- This shaft joins a motor's rotor to the sun gear of a planetary stage and turns round a fixed axle.
- Datum plane z = 0; outboard is positive.
- Axle inside it: 14 mm diameter.
- Two bearings of 17 mm bore, 5 mm wide, start at z = -9.5 and -2.5. Their inner rings and spacers are held by a 17 × 1 circlip bearing at z = -10.5.
- Rotor: 18 mm bore, z = 3.5 to 8, slid on from the bearing end.
- Three planets: 40 teeth, module 1, 20° pressure angle, shifted in by 0.5 module, centres 30 mm from the axis, z = 8.5 to 18.5. The sun needs 20 teeth.
- A fixed carrier begins at z = 20.
- Peak torque 6.4 N m; 875 rpm; greased.
- 400 a year.

The 14 mm axle and the 20 teeth compete for the same few millimetres. Unshifted teeth would have a 17.5 mm root and leave 1.5 mm of rim over a 14.5 mm bore. Shifting them out by 0.5 module, to match the planets, makes the root 18.5 mm and the rim 2 mm.

The shaft is turned from 16MnCr5 and hobbed. Its teeth are case-hardened over a tough core, and the bearing seat is ground to 17.01 mm for a light press.

The teeth are 11 mm wide, so they overlap the planets by 0.5 mm at each end and stop 1 mm short of the carrier. The rotor's seat is knurled to 18.04 mm and lies right beside them. Torque therefore never crosses the circlip groove, where the wall is only 0.85 mm. In the seat, 6.4 N m gives about 10 MPa of shear.

CAD program (CadQuery, mm):

```python
"""Sun shaft."""

import math
import cadquery as cq

LEAD_IN = 0.3
PRESS = 0.04
BEARING_PRESS = 0.01
MODULE, PRESSURE_ANGLE, BACKLASH = 1, 20, 0.08
SUN_TEETH = 20
SHIFT = 0.5
GEAR_AT, GEAR_W, SUN_W = 8.5, 10, 11
SUN_AT, SUN_BORE, SUN_SEAT, SUN_END = GEAR_AT - (SUN_W - GEAR_W) / 2, 14.5, 18, -13  # the rotor's seat is knurled
LARGE_CLIP = dict(groove=16.2, thick=1, lug=3.8, back=2.3, hole=1.7, wide=3.4, gap=3.3)  # DIN 471, 17 x 1
CLIP_PLAY = 0.1
ROTOR_FLOOR = 3.5
ROTOR_BEARING, ROTOR_BEARING_AT = (17, 26, 5), (-9.5, -2.5)  # 6803
ROTOR_SPACER_T = 1
SUN_CLIP_AT = ROTOR_BEARING_AT[0] - ROTOR_SPACER_T


def polar(r, angle):
    return r * math.cos(math.radians(angle)), r * math.sin(math.radians(angle))


def half_section(corners):
    """Half the section of a round piece: corners are (diameter, z), with a chamfer third."""
    points = [cq.Vector(d / 2, z) for d, z, *_ in corners]
    outline = []
    for i, (_, _, *edge) in enumerate(corners):
        here = points[i]
        if edge:
            for other in (points[i - 1], points[(i + 1) % len(points)]):
                outline.append(here + (other - here).normalized() * edge[0])
        else:
            outline.append(here)
    return cq.Workplane("XZ").polyline(outline).close()


def gear_outline(teeth, shift, addendum=1.0, dedendum=1.25, backlash=BACKLASH):
    """Involute teeth, the first on +X."""
    pitch = MODULE * teeth / 2
    base = pitch * math.cos(math.radians(PRESSURE_ANGLE))
    tip, root = pitch + (shift + addendum) * MODULE, pitch + (shift - dedendum) * MODULE
    thick = MODULE * (math.pi / 2 + 2 * shift * math.tan(math.radians(PRESSURE_ANGLE))) - backlash
    involute = lambda r: math.degrees(math.tan(math.acos(base / r)) - math.acos(base / r))
    half = lambda r: math.degrees(thick / 2 / pitch) + involute(pitch) - involute(r)
    foot = max(base, root)
    flank = (foot + tip) / 2
    face = cq.Workplane("XY").moveTo(*polar(root, -half(foot)))
    for k in range(teeth):
        middle = 360 * k / teeth
        if foot > root:
            face = face.lineTo(*polar(foot, middle - half(foot)))
        face = (
            face.threePointArc(polar(flank, middle - half(flank)), polar(tip, middle - half(tip)))
            .threePointArc(polar(tip, middle), polar(tip, middle + half(tip)))
            .threePointArc(polar(flank, middle + half(flank)), polar(foot, middle + half(foot)))
        )
        if foot > root:
            face = face.lineTo(*polar(root, middle + half(foot)))
        face = face.threePointArc(
            polar(root, middle + 180 / teeth), polar(root, middle + 360 / teeth - half(foot))
        )
    return face.close()


SUN_TIP_D = MODULE * (SUN_TEETH + 2 + 2 * SHIFT)


def cut_teeth(teeth, shift, length):
    """The gaps between the teeth of an outside gear, from z = 0 up."""
    form = gear_outline(teeth, shift, addendum=1.1).extrude(length)
    return cq.Workplane("XY").circle(MODULE * (teeth / 2 + 3)).extrude(length).cut(form)


def clip_groove(d, clip, at):
    """Corners of a circlip's groove whose upper flank lies at that z."""
    low = at - clip["thick"] - CLIP_PLAY
    return [(d, low), (clip["groove"], low), (clip["groove"], at), (d, at)]


SUN_JOURNAL = ROTOR_BEARING[0] + BEARING_PRESS
SUN_SECTION = [(SUN_BORE, SUN_END, LEAD_IN), (SUN_JOURNAL, SUN_END, LEAD_IN), *clip_groove(SUN_JOURNAL, LARGE_CLIP, SUN_CLIP_AT),
               (SUN_JOURNAL, ROTOR_FLOOR), (SUN_SEAT + PRESS, ROTOR_FLOOR, 0.2), (SUN_SEAT + PRESS, SUN_AT), (SUN_TIP_D, SUN_AT, 0.4),
               (SUN_TIP_D, SUN_AT + SUN_W, 0.4), (SUN_BORE, SUN_AT + SUN_W, 0.4)]

gaps = cut_teeth(SUN_TEETH, SHIFT, SUN_W)
sun = (
    half_section(SUN_SECTION)
    .revolve(360, (0, 0, 0), (0, 1, 0))
    .cut(gaps.translate((0, 0, SUN_AT)))
)

result = sun
```
